A robot's fourth axis runs in an oil-filled iron gear case, and 1,500 covers a year must close it. The datum is the hollow main shaft's axis at the joint face. Round it the case has a radius of 172 mm. A gear shaft lies 142.5 mm across and 38.2 mm down, with 136 mm round it, and a motor pinion 223.6 mm across and 43 mm up, with 110 mm. The cover carries the gear shaft's rear bearing, 52 x 15 mm, under at most 11 kN, and the pinion's needle bearing, 23 x 12 mm. The main shaft, 75 mm across, passes through a seal of 95 x 10 mm and ends 33 mm behind the joint. Behind its end a steel gland plate, 128 mm across, leads two cables into it; four M5 screws on a 116 mm circle hold the plate to the cover. The case has twelve M8 threads round its rim and two 8 mm dowels 451 mm apart. Oil is filled, checked and drained here.

The cover has to place two bearings truly and keep oil in, but bears no arm load. Cast aluminium A356 is light and stiff enough for that, and sand casting suits an outline of three merged circles.

It stands 37 mm high, with an end wall about 12 mm thick and a rim some 32 mm wide at the joint. Bosses inside back both bearings and the seal. The bearing seats, the dowel hole and the joint face are machined from one side, so they agree with each other.

Aluminium grows more than iron as the oil warms, by about 0.2 mm over 451 mm for 40 degrees. One dowel therefore enters a round hole and the other a slot that points at it. Spot faces leave 11 mm under the screw heads. Three G 1/4 threads in the rear wall serve for fill, level and drain.

CAD program (build123d, mm):

```python
"""Gear case cover.

It is drawn where it sits on the robot's arm: x points forward along the main shaft, y across and z up.
The brief's datum, the shaft's axis at the joint face, is at (-255, 0, 200); the cover reaches back from there to x = -292.
"""

import math
from collections import namedtuple
from functools import cache
from build123d import *

Holes = namedtuple("Holes", "out spots level d depth thread sink_d sink reamed", defaults=(0, 0, 0, False))
Seat = namedtuple("Seat", "out at floor d depth")
Facing = namedtuple("Facing", "out level box")
LeadIn = namedtuple("LeadIn", "out at level d")
Slot = namedtuple("Slot", "out ends level width depth")
Rim = namedtuple("Rim", "out level circles grow", defaults=(0,))  # a face's outer edge, broken for the hand and the paint
Bolts = namedtuple("Bolts", "out spots seat face size length")
Dowels = namedtuple("Dowels", "out spots face d length seat")
ShaftEnd = namedtuple("ShaftEnd", "out at level")
Slanted = namedtuple("Slanted", "place holes")
Gear = namedtuple("Gear", "module teeth shift start end backlash")
Bearing = namedtuple("Bearing", "bore d width")


def polar(r, angle, about=(0, 0)):
    return about[0] + r * math.cos(math.radians(angle)), about[1] + r * math.sin(math.radians(angle))


def ring(d, count, first=0, about=(0, 0), skip=()):
    return [polar(d / 2, first + k * 360 / count, about) for k in range(count) if k not in skip]


def rectangle(u0, v0, u1, v1, r=0):
    return [(u0, v0, r), (u1, v0, r), (u1, v1, r), (u0, v1, r)]


FOREARM_AXIS = (0, 200)
STOCK = 3
DRAFT = math.tan(math.radians(1.3))
LIGHT_PRESS = 0.02
SHANK_PRESS = 0.03
EDGE_BREAK = 0.5
REAMER_STOP = 0.5
SLOT_FLOAT = 1  # each way, for one dowel of a pair
BACKLASH, MOTOR_BACKLASH = 0.015, 0.05  # off each tooth of the slow stages, and of the stage at a motor
PLUG_THREAD = 13.16  # G 1/4
PITCH = {3: 0.5, 4: 0.7, 5: 0.8, 6: 1, 8: 1.25, 10: 1.5, 12: 1.75, PLUG_THREAD: 1.337, 14: 1.5, 16: 2, 24: 3, 30: 2, 85: 2}
TAP_DRILL = {3: 2.5, 4: 3.3, 5: 4.2, 6: 5, 8: 6.8, 10: 8.5, 12: 10.2, PLUG_THREAD: 11.8, 14: 12.5, 16: 14, 30: 28}
CLEARANCE = {3: 3.4, 4: 4.5, 5: 5.5, 6: 6.6, 8: 9, 10: 11, 12: 13.5, 16: 17.5, 24: 30}
SPOT_FACE = {4: 8, 6: 12, 8: 17, 10: 18, 12: 20, 16: 26, 24: 48}
SHAFT_BEARING = Bearing(25, 52, 15)
PINION_BEARING = Bearing(17, 23, 12)
SPINDLE_SEAL = Bearing(75, 95, 10)
SHAFT_BOSS_R, SHAFT_RELIEF, END_FLOAT = 37, (44, 2), 0.3
GLAND_D = 128
GLAND_CIRCLE = 116
GUARD_GAUGE = 3.04
CASE_SPLIT = -255
COVER_REAR = -292
WHEEL_4, PINION_4 = Gear(2.5, 104, -0.3, 4, 56, BACKLASH), Gear(2.5, 14, 0.3, 2, 58, BACKLASH)
IDLER_4, MOTOR_PINION_4 = Gear(1.5, 136, 0, 66, 88, MOTOR_BACKLASH), Gear(1.5, 17, 0, 65, 90, MOTOR_BACKLASH)
IDLER_4_ANGLE = -15


def centres(a, b):
    return a.module * (a.teeth + b.teeth) / 2


IDLER_4_AT = polar(centres(WHEEL_4, PINION_4), IDLER_4_ANGLE, FOREARM_AXIS)
MOTOR_4_AT = polar(centres(IDLER_4, MOTOR_PINION_4), 45, IDLER_4_AT)
GEAR_CASE = [(*FOREARM_AXIS, 172), (*IDLER_4_AT, 136), (*MOTOR_4_AT, 110)]
COVER_4_END = ShaftEnd("+X", IDLER_4_AT, CASE_SPLIT - END_FLOAT)
COVER_4_ANGLES = range(90, 271, 36)
COVER_4_SPOTS = [*(polar(160, a, FOREARM_AXIS) for a in COVER_4_ANGLES), *(polar(124, a, IDLER_4_AT) for a in (-85, -40)), *(polar(98, a, MOTOR_4_AT) for a in (-15, 35, 85)), (120, 351)]
COVER_4_BOLTS = Bolts("-X", COVER_4_SPOTS, CASE_SPLIT - 11, CASE_SPLIT, 8, 25)
COVER_4_DOWELS = Dowels("-X", [polar(160, 144, FOREARM_AXIS), polar(98, 10, MOTOR_4_AT)], CASE_SPLIT, 8, 30, 12)
REAR_GLAND_BOLTS = Bolts("-X", ring(GLAND_CIRCLE, 4, 45, FOREARM_AXIS), COVER_REAR + 2 - GUARD_GAUGE, COVER_REAR + 2, 5, 12)


def sign(out):
    return int(out[0] + "1")


def point(axis, at, level):
    u, v = at
    return Vector({"X": (level, u, v), "Y": (u, level, v), "Z": (u, v, level)}[axis[-1]])


def way(out):
    return point(out, (0, 0), sign(out))


def on(out, at=(0, 0), level=0):
    """The place on a face, with z along its outward normal and x along u."""
    return Plane(point(out, at, level), point(out, (1, 0), 0), way(out)).location


def rounded(corners):
    """The circles (u, v, r) that round a counter-clockwise polygon's corners; hollow ones have r below zero."""
    circles = []
    for before, (u, v, r), after in zip(corners[-1:] + corners, corners, corners[1:] + corners):
        a, b = Vector(before[0] - u, before[1] - v).normalized(), Vector(after[0] - u, after[1] - v).normalized()
        centre = Vector(u, v) + ((a + b) * (r / abs(a.cross(b).Z)) if r else Vector())
        circles.append((centre.X, centre.Y, math.copysign(r, b.cross(a).Z)))
    return circles


def belt(circles, axis="Z", level=0, grow=0):
    """Lines and arcs laid like a belt, counter-clockwise, round the circles."""
    circles = [(u, v, r + grow) for u, v, r in circles]
    if len(circles) == 1:
        return [Edge.make_circle(circles[0][2], Plane(on("+" + axis, circles[0][:2], level)))]
    pairs = list(zip(circles, circles[1:] + circles))
    normals = [math.degrees(math.atan2(b[1] - a[1], b[0] - a[0]) - math.acos((a[2] - b[2]) / math.dist(a[:2], b[:2]))) for a, b in pairs]
    rim = lambda circle, angle: point(axis, polar(circle[2], angle, circle), level)
    edges = []
    for (a, b), arrives, leaves in zip(pairs, normals[-1:] + normals, normals):
        if a[2]:
            sweep = (leaves - arrives) % math.copysign(360, a[2])
            edges.append(Edge.make_three_point_arc(rim(a, arrives), rim(a, arrives + sweep / 2), rim(a, leaves)))
        edges.append(Edge.make_line(rim(a, leaves), rim(b, leaves)))
    return edges


def outline(circles, axis="Z", level=0, grow=0):
    return Wire(belt(circles, axis, level, grow))


def wall_between(low, high):
    """A plane between parallel lines, a cone between like arcs on one axis, else a ruled face."""
    parallel = all((low % t - high % t).length < 1e-7 for t in (0, 1))
    if parallel and low.geom_type == GeomType.LINE:
        return Face(Wire.make_polygon([low @ 0, low @ 1, high @ 1, high @ 0]))
    if parallel and (high.arc_center - low.arc_center).cross(low.normal()).length < 1e-6:
        about = Axis(low.arc_center, (low @ 0 - low.arc_center).cross(low % 0))
        return Face.revolve(Edge.make_line(low @ 0, high @ 0), min(math.degrees(low.length / low.radius), 360), about)
    return Face.make_surface_from_curves(low, high)


def edges_at(shape, axis, level):
    return [e for e in shape.edges() if all(abs((e @ t).dot(way("+" + axis)) - level) < 1e-3 for t in (0, 0.4, 1))]


def lofted(axis, rows):
    """A ruled body through rows (level, circles, grow, radius of the edge there)."""
    belts = [belt(circles, axis, level, grow) for level, circles, grow, _ in rows]
    walls = [wall_between(*pair) for low, high in zip(belts, belts[1:]) for pair in zip(low, high)]
    body = Solid(Shell([Face(Wire(belts[0])), *walls, Face(Wire(belts[-1]))]))
    for level, _, _, radius in rows:
        if radius:
            body = body.fillet(radius, edges_at(body, axis, level))
    return body


def drafted(circles, axis, start, end, parting=None, edge=(0, 0)):
    """A pad that is widest at the parting, or else at its start."""
    parting = start if parting is None else parting
    levels = [(start, edge[0]), *([(parting, 0)] if min(start, end) < parting < max(start, end) else []), (end, edge[1])]
    return lofted(axis, [(level, circles, -DRAFT * abs(level - parting), radius) for level, radius in levels])


def prism(circles, axis, start, end, grow=0):
    return Solid.extrude(Face(outline(circles, axis, start, grow)), point(axis, (0, 0), end - start))


def rod(d, start, end, axis="Z", at=(0, 0)):
    return Solid.make_cylinder(d / 2, abs(end - start), Plane(on("+" + axis[-1], at, min(start, end))))


def revolved(corners, axis="Z", at=(0, 0)):
    """A body of revolution from its half section (r, level, corner radius)."""
    section = Face(outline(rounded([(*c, 0)[:3] for c in corners]), "Y"))
    return Solid.revolve(section, 360, Axis.Z).transform_shape(Plane(on("+" + axis, at)).reverse_transform)


def cut(*bodies):
    add(list(bodies), mode=Mode.SUBTRACT)


def clear(bolts, sink=0):
    return Holes(bolts.out, bolts.spots, bolts.seat, CLEARANCE[bolts.size], abs(bolts.seat - bolts.face) + 1, 0, SPOT_FACE[bolts.size] if sink else 0, sink)


def tapped(bolts, through=0):
    pitch = PITCH[bolts.size]
    thread = math.ceil((through or bolts.length - abs(bolts.seat - bolts.face)) + 2 * pitch)
    return Holes(bolts.out, bolts.spots, bolts.face, bolts.size, math.ceil(thread + (0 if through else 2 * pitch)), thread)


def dowel_holes(dowels, top=None, depth=0):
    """The holes that slide over the dowels: blind from the joint's face, or right through from the top."""
    holes = Holes(dowels.out, dowels.spots, top, dowels.d + LIGHT_PRESS, (depth or dowels.length - dowels.seat) + 2, reamed=True)
    return turned_round(holes, dowels.face) if top is None else holes


def slot_and_hole(dowels):
    """A blind slot for the first dowel and a hole for the second. The slot points at the hole:
    it takes up the scatter of their distance, and an aluminium cover's growth against the iron."""
    far, near = dowels.spots
    hole = dowel_holes(dowels._replace(spots=[near]))
    ends = ring(2 * SLOT_FLOAT, 2, math.degrees(math.atan2(near[1] - far[1], near[0] - far[0])), far)
    return Slot(hole.out, ends, hole.level, hole.d, hole.depth - 1), hole


def shaft_seats(*ends):
    """A boss's face, the seat of its bearing, and the relief that leaves a shoulder for the outer ring alone."""
    for out, at, level in ends:
        d, depth = SHAFT_RELIEF
        yield Seat(out, at, level, 2 * SHAFT_BOSS_R + 8, 2 * STOCK)
        yield from bore(out, at, level, SHAFT_BEARING.d, SHAFT_BEARING.width)
        yield Seat(out, at, level - sign(out) * (SHAFT_BEARING.width + depth), d, depth)


def turned_round(holes, level):
    """The same through holes, drilled from the other side."""
    return holes._replace(out="+-"[sign(holes.out) > 0] + holes.out[1], level=level)


def drill_d(holes):
    return TAP_DRILL[holes.d] if holes.thread else round(holes.d) - (0.5 if holes.d > 13 else 0.2) if holes.reamed else holes.d


def hole_section(holes):
    r, sized = drill_d(holes) / 2, holes.depth - REAMER_STOP if holes.reamed else holes.thread
    line = [(0, -holes.depth - (0.6 * r if r <= 12.5 else 0)), (r, -holes.depth)]
    if sized:
        line += [(r, -sized), (holes.d / 2, -sized)][sized == holes.depth:]
    if holes.sink:
        return [*line, (holes.d / 2, 0), (holes.sink_d / 2, 0), (holes.sink_d / 2, holes.sink), (0, holes.sink)]
    return [*line, (holes.d / 2, 1), (0, 1)]


def cutters(feature):
    """What a machined feature takes away."""
    if isinstance(feature, Holes):
        hole = revolved(hole_section(feature))
        return [on(feature.out, at, feature.level) * hole for at in feature.spots]
    if isinstance(feature, Slanted):
        return [feature.place * hole for hole in cutters(feature.holes)]
    if isinstance(feature, Seat):
        return [rod(feature.d, feature.floor, feature.floor + sign(feature.out) * feature.depth, feature.out, feature.at)]
    if isinstance(feature, LeadIn):
        return [on(feature.out, feature.at, feature.level) * revolved([(0, -2), (feature.d / 2 - 1, -2), (feature.d / 2 + 1.5, 0.5), (0, 0.5)])]
    if isinstance(feature, Facing):
        return [prism(rectangle(*feature.box), feature.out[1], feature.level, feature.level + sign(feature.out) * 2 * STOCK)]
    if isinstance(feature, Rim):
        rows = [(feature.level + sign(feature.out) * up, feature.circles, feature.grow - EDGE_BREAK - up, 0) for up in (-2, 1)]
        return [prism(feature.circles, feature.out[1], rows[0][0], rows[1][0], feature.grow + 2) - lofted(feature.out[1], rows)]
    if isinstance(feature, Slot):
        return [prism([(*at, feature.width / 2) for at in feature.ends], feature.out[1], feature.level - sign(feature.out) * feature.depth, feature.level + sign(feature.out))]
    ends = [(0, feature.middle + side * (feature.length - feature.width) / 2, feature.width / 2) for side in (-1, 1)]
    return [prism(ends, "X", key_floor(feature), key_floor(feature) + feature.height)]


def machine(*features):
    cut(*(cutter for feature in features for cutter in cutters(feature)))


def bore(out, at, mouth, d, depth):
    """A seat sunk into a face, with its lead-in."""
    return Seat(out, at, mouth - sign(out) * depth, d, depth + 0.5), LeadIn(out, at, mouth, d)


def key_floor(key):
    return key.shaft_d / 2 - {5: 3, 6: 3.5, 7: 4, 8: 5, 14: 9}[key.height]


COVER_4_PLUGS = Holes("-X", [(130, 300), (215, 150), (70, 80)], COVER_REAR + 2, PLUG_THREAD, 15, 15, 22, 4)  # fill, level and drain
COVER_4_INSIDE = [Facing("+X", CASE_SPLIT, (-180, 0, 345, 385)), Rim("+X", CASE_SPLIT, GEAR_CASE), *shaft_seats(COVER_4_END), turned_round(clear(COVER_4_BOLTS), CASE_SPLIT),
                  Holes("+X", [MOTOR_4_AT], CASE_SPLIT, PINION_BEARING.d - SHANK_PRESS, PINION_BEARING.width + 3, reamed=True), *slot_and_hole(COVER_4_DOWELS)]
COVER_4_OUTSIDE = [Seat("-X", FOREARM_AXIS, REAR_GLAND_BOLTS.face, GLAND_D + 2, 4), *bore("-X", FOREARM_AXIS, REAR_GLAND_BOLTS.face, SPINDLE_SEAL.d, SPINDLE_SEAL.width), tapped(REAR_GLAND_BOLTS),
                   *(Seat("-X", at, COVER_4_BOLTS.seat, 28, 30) for at in COVER_4_SPOTS), COVER_4_PLUGS]


@cache
def gear_case_cover_body():
    return lofted("X", [(CASE_SPLIT + 2, GEAR_CASE, 0, 0), (COVER_REAR + 10, GEAR_CASE, -2, 6), (COVER_REAR, GEAR_CASE, -30, 20)])


@cache
def gear_case_cover_core():
    with BuildPart() as hollow:
        add(lofted("X", [(CASE_SPLIT + 30, GEAR_CASE, -27, 0), (COVER_REAR + 12, GEAR_CASE, -36, 8)]))
        for at, r, top in ((FOREARM_AXIS, GLAND_D / 2, COVER_REAR + 20), (IDLER_4_AT, SHAFT_BOSS_R, CASE_SPLIT + 12), (MOTOR_4_AT, 19, CASE_SPLIT + 12)):
            cut(lofted("X", [(COVER_REAR, [(*at, r)], 5, 0), (top, [(*at, r)], 0, 0)]))
        add(drafted([(*FOREARM_AXIS, 43)], "X", CASE_SPLIT, COVER_REAR - 20))
    return hollow.part


with BuildPart() as cover:
    add(gear_case_cover_body())
    cut(gear_case_cover_core())
    machine(*COVER_4_INSIDE, *COVER_4_OUTSIDE)

result = cover.part
```
